A steering motor stands shaft down inside a rover's channel, and this part joins its face to the channel's 2.3 mm floor. On the motor's axis the floor has a 12.7 mm hole, with screw holes for M3 at ±6.92 mm in both directions. The motor is 25 mm across; its face has a 7 mm boss, 2.5 mm high, and two M3 threads 8.5 mm either side of the axis. The channel is 33.5 mm wide inside. Shaft and motor must line up with a coupler below, and the joint holds 0.78 N m of torque. Screws for the floor come from below, after the motor is on. The yearly need is 80.

The floor's holes do not match the motor's threads, so the motor cannot simply be bolted to the floor. A disc between them takes both sets, and it also does the centring.

It is turned from 6061-T6, 27 mm across and 4.2 mm thick. A 7.1 mm bore locates on the motor's boss. A 12.65 mm spigot, 2 mm high, fits the floor's hole and ends inside its 2.3 mm thickness. Bore and spigot are turned in one clamping, from the spigot's side, so they share one axis.

The motor's two screws sit in recesses 2 mm deep, which keep their 1.65 mm heads clear of the floor. Four M3 threads match the floor's holes, and two opposite ones are enough: 0.78 N m at 9.78 mm radius is 40 N on each.

CAD program (FreeCAD, mm):

```python
"""Motor mount, drawn upside down: the motor's face is at z = 0, and +z points down to the channel's floor."""

import math
import FreeCAD as App
import Part
from FreeCAD import Vector

RING = 9.78                                    # radius of the hub circle
HUB_STEP = RING * math.cos(math.radians(45))
THREAD = 3                                     # M3 throughout, with thread locker in tapped metal
CLEAR = 3.4
LEAD_IN = 0.3
MOTOR_MOUNT_D, MOTOR_MOUNT_T, MOTOR_MOUNT_SINK = 27, 4.2, 2
SPIGOT, BOSS_HOLE = (12.65, 2), 7.1            # they centre the motor on the channel's large hole
MOTOR_SCREWS = 8.5


def four(x, y):
    return [(a * x, b * y) for a in (-1, 1) for b in (-1, 1)]


def drill(part, at, along, d, depth):
    """Cuts a round hole from a point, along a direction, out of the part."""
    return part.cut(Part.makeCylinder(d / 2, depth, Vector(*at), Vector(*along)))


top = MOTOR_MOUNT_T + SPIGOT[1]
mount = Part.makeCylinder(MOTOR_MOUNT_D / 2, MOTOR_MOUNT_T)
for x, y, d in [(x, y, THREAD) for x, y in four(HUB_STEP, HUB_STEP)] + [(x, 0, CLEAR) for x in (-MOTOR_SCREWS, MOTOR_SCREWS)]:
    mount = drill(mount, (x, y, 0), (0, 0, 1), d, MOTOR_MOUNT_T)

spigot = Part.makeCylinder(SPIGOT[0] / 2, top)
spigot = spigot.makeChamfer(LEAD_IN, [e for e in spigot.Edges if abs(e.CenterOfMass.z - top) < 1e-4])
mount = mount.fuse(spigot).removeSplitter()

mount = drill(mount, (0, 0, 0), (0, 0, 1), BOSS_HOLE, top)
for x in (-MOTOR_SCREWS, MOTOR_SCREWS):
    mount = drill(mount, (x, 0, top), (0, 0, -1), 6.2, SPIGOT[1] + MOTOR_MOUNT_SINK)

result = mount.removeSplitter()
Part.show(result)
```
